A hot tank hangs by its flange, 262 × 160 mm with 8 mm corners, and needs the same seal above it, against a 1 mm top frame with a 16 mm skirt folded down round its edge, and below it, against the case's ledges. Each gap is 2.6 mm. From the tank's centre, 6 mm spacers pass through 7 mm flange holes at ±124, ±62 mm, and steam must not reach those holes; the tank's own bend reaches out to 244.6 × 139.6 mm with 34.8 mm corners. Only four screws, at the spacers, hold the frame down, and along the long sides the ledges support just the outer 4 mm of the flange. Expect steam and oil vapour at up to 180 °C; 600 seals a year.

The frame is thin and held only at its corners, so a firm or wide seal would bow it up between the screws. I choose soft closed-cell silicone sponge, good for 200 °C, die cut, with an adhesive back that holds it on the flange during assembly.

At 4 mm thick it is squeezed by 35% in the 2.6 mm gap. The strip is 5 mm wide and follows the flange's edge, where ledge and frame are stiff. Its area is about 5,600 mm²; at 0.035 MPa that is some 200 N, or 50 N a screw.

The corners need more care. A strip of even width would run through the spacer holes and let steam out there. I give the opening 44 mm corners instead, so the sponge widens and passes inside the spacers with 5 mm to spare, yet clears the tank's bend. Four 6 mm holes fit the spacers.

The part in OpenSCAD (millimetres):

```openscad
/*
Rim seal. One seals the flange to the frame, one keeps its heat from the ledges. Narrow and soft, they press over the ledges and beside the skirt, where the frame is stiff.
*/

$fn = 96;

SCREW_X = 124;  // frame screws
SCREW_Y = 62;
SPACER_D = 6;
FLANGE = [262, 160, 8];
// rim seals: thickness, width, radius of the opening, which passes inside the spacers
SEAL_T = 4;
SEAL_W = 5;
SEAL_R = 44;

function corners(x, y) = [[-x, -y], [x, -y], [x, y], [-x, y]];

module rounded_rect(x, y, r) {
    offset(r = r)
        square([x - 2 * r, y - 2 * r], center = true);
}

module opening() {
    rounded_rect(FLANGE[0] - 2 * SEAL_W, FLANGE[1] - 2 * SEAL_W, SEAL_R, $fn = 256);
}

module seal() {
    linear_extrude(SEAL_T)
        difference() {
            rounded_rect(FLANGE[0], FLANGE[1], FLANGE[2]);
            opening();
            for (p = corners(SCREW_X, SCREW_Y))
                translate(p)
                    circle(d = SPACER_D);
        }
}

seal();
```
